Four printing pads hang from this beam, which an air cylinder drives down and up. Measured from the middle of its underside, the cylinder's 20 mm push rod meets it in the centre and two 25 mm guide rods at ±49 along its length; they end in it from above, where the guides leave 48 mm of height. The pad holders are 66 wide, stand at ±65 and ±195, and slide along a 60° dovetail under the beam with a neck of 28 and a height of 7. A single outer pad may take the full 1,178 N, and the guide rods must hold the beam level against it. The machine is built 200 times a year.

An outer pad pressing alone is the case that counts. It bends the beam at the guide rod with 1,178 x 146 = 172 N m. The section is 58 wide and 45 high above the dovetail. Even through the rod's bore it keeps a modulus of about 9 cm³, so the stress is under 20 MPa.

The section is constant, so the beam is sawn 512 long from a 6063-T6 profile. The dovetail is milled to size, and the whole is anodised.

The guide rods are pressed 28 deep into bores 0.04 under size, because they pass the moment on in bending. The push rod only pushes and needs a 6 mm seat. All three are held by M8 screws from below, whose heads are sunk inside the dovetail so that the holders slide past. Beyond 162 from the middle the top slopes down to 20 at the ends, where the moment runs out.

The part in FreeCAD (millimetres):

```python
"""Pad beam."""

import math

import FreeCAD as App
import Part
from FreeCAD import Vector

SIDES = (-1, 1)
CLEAR = 9  # ISO 273, medium, for M8
COUNTERBORE = 14.5
LEAD_IN = 0.5
FLANK = math.tan(math.radians(30))  # all dovetails are of 60 degrees

GUIDE_D = 25
GUIDE_Y = 49
GUIDE_SEAT = 28  # the rods are pressed so deep into the beam, and carry an outer pad's moment in bending
ROD_SEAT = 6  # how deep the push rod stands in the beam
BEAM_HALF, BEAM_WIDE, BEAM_FLANGE, BEAM_TOP, BEAM_CROWN = 256, 29, 19, 45, 162
TAIL = 7
BEAM_NECK = 28
SCREW_SEAT = 3  # height at which the screw heads bear


def mirrored(half):
    """A whole outline from its half on the positive side."""
    return half + [(-x, z) for x, z in reversed(half)]


def prism(points, along):
    """A closed outline, extruded."""
    return Part.Face(Part.makePolygon(points + points[:1])).extrude(along)


def beam_section():
    neck = BEAM_NECK / 2
    return mirrored([
        (neck + TAIL * FLANK, -TAIL),
        (neck, 0),
        (BEAM_WIDE, 0),
        (BEAM_WIDE, BEAM_FLANGE),
        (BEAM_WIDE - 2, BEAM_FLANGE),
        (BEAM_WIDE - 9, BEAM_TOP),
    ])


def seat(y, d, depth):
    """A bored hole from the top, with a lead-in and a flat floor."""
    return [
        Part.makeCylinder(d / 2, depth, Vector(0, y, BEAM_TOP - depth)),
        Part.makeCone(d / 2, d / 2 + LEAD_IN, LEAD_IN, Vector(0, y, BEAM_TOP - LEAD_IN)),
    ]


def clear(y, depth):
    """A clearance hole up to the floor of a seat, with a counterbore for the head."""
    return [
        Part.makeCylinder(COUNTERBORE / 2, SCREW_SEAT + TAIL, Vector(0, y, -TAIL)),
        Part.makeCylinder(CLEAR / 2, BEAM_TOP - depth + TAIL, Vector(0, y, -TAIL)),
    ]


beam = prism([Vector(x, -BEAM_HALF, z) for x, z in beam_section()], Vector(0, 2 * BEAM_HALF, 0))

cuts = []
for s in SIDES:
    cuts.append(prism([
        Vector(-BEAM_WIDE, s * BEAM_CROWN, BEAM_TOP),
        Vector(-BEAM_WIDE, s * BEAM_HALF, BEAM_FLANGE + 1),
        Vector(-BEAM_WIDE, s * BEAM_HALF, BEAM_TOP),
    ], Vector(2 * BEAM_WIDE, 0, 0)))
for s in SIDES:
    cuts += seat(s * GUIDE_Y, GUIDE_D - 0.04, GUIDE_SEAT)
cuts += seat(0, 20.03, ROD_SEAT)
cuts += clear(0, ROD_SEAT)
for s in SIDES:
    cuts += clear(s * GUIDE_Y, GUIDE_SEAT)

for tool in cuts:
    beam = beam.cut(tool)

result = beam.removeSplitter()
Part.show(result)
```
